- Upright of the middle stage in a three-stage lift mast. It rolls inside the outer stage, and the inner stage rolls inside it.
- Datum: the rail's foot and its outer face.
- Inner stage's roller: 107.2 mm diameter, needs 0.8 mm of play fore and aft. A small side roller runs on the rail's web.
- The inner stage's outer face lies 60 mm inboard of the datum face.
- Lower roller stub: 40 mm, welded in 60 mm up and flush inside.
- Upper roller stub: 25 mm shank with a 35 mm countersunk head, put in from outside 3,175 mm up.
- M16 wear plug: 3,315 mm up and 36 mm inboard.
- Load: 7 kNm of forward bending per rail, carried by rollers 675 mm apart.
- At most 3,395 mm long.
- 400 a year, for left and right.

A roller that must be held fore and aft needs a channel, so the rail is a rolled S355 mast section, sawn to 3,390 mm and drilled.

The flanges stand 108 mm apart, which gives the 107.2 mm roller its play. With 16 mm flanges the section is 140 mm deep. It is 56 mm wide, so 4 mm remain to the next stage.

Bending of 7 kNm on 123 cm³ is 57 MPa. The rollers press harder locally: 7 kNm / 0.675 m is about 10 kN, some 20 mm out from the web. Spread at 45° over some 40 mm of flange, that is near 120 MPa, a third of the steel's yield strength of 355 MPa.

Both stub holes sit on the web's centre line, where bending stress is lowest. The upper one is countersunk from outside, so the stub's head does not stand in the next rail's track. The wear plug's hole is tapped through both flanges, so the same rail serves left and right.

The part in CadQuery (millimetres):

```python
"""Middle rail."""

import cadquery as cq

REACH_FLOOR = 85
PIN_D = 25
RAIL_H = 140
RAIL_W = 56
RAIL_T = 16
FOOT_T = 25
PAD_T = 5
MAST_FOOT = REACH_FLOOR + FOOT_T
STAGE_FOOT = MAST_FOOT + PAD_T
STAGE_L = 3390
STUB_D = 40
LOW_ROLLER_Z, TOP_ROLLER_Z, PLUG_Z, PLUG_IN = 175, (3250, 3290), 3430, 36  # the middle stage's top stubs lie above the outer mast's side-thrust rollers
TOP_STUB_HEAD = 35


def channel(height, width, wall):
    """A rolled channel: its back lies along x, and its flanges point to +y."""
    right = [(height / 2, 0), (height / 2, width), (height / 2 - wall, width), (height / 2 - wall, wall)]
    left = [(-x, y) for x, y in reversed(right)]
    return cq.Workplane("XY").polyline(right + left).close()


foot = STAGE_FOOT
length = STAGE_L
top_roller_z = TOP_ROLLER_Z[1]

result = (
    channel(RAIL_H, RAIL_W, RAIL_T)
    .extrude(length)
    .copyWorkplane(cq.Workplane("XZ"))
    .pushPoints([(0, top_roller_z - foot)])
    .cskHole(PIN_D, TOP_STUB_HEAD, 90)
    .pushPoints([(0, LOW_ROLLER_Z - foot)])
    .hole(STUB_D)
    .copyWorkplane(cq.Workplane("YZ", origin=(RAIL_H / 2, 0, 0)))
    .pushPoints([(PLUG_IN, PLUG_Z - foot)])
    .hole(16)
)
```
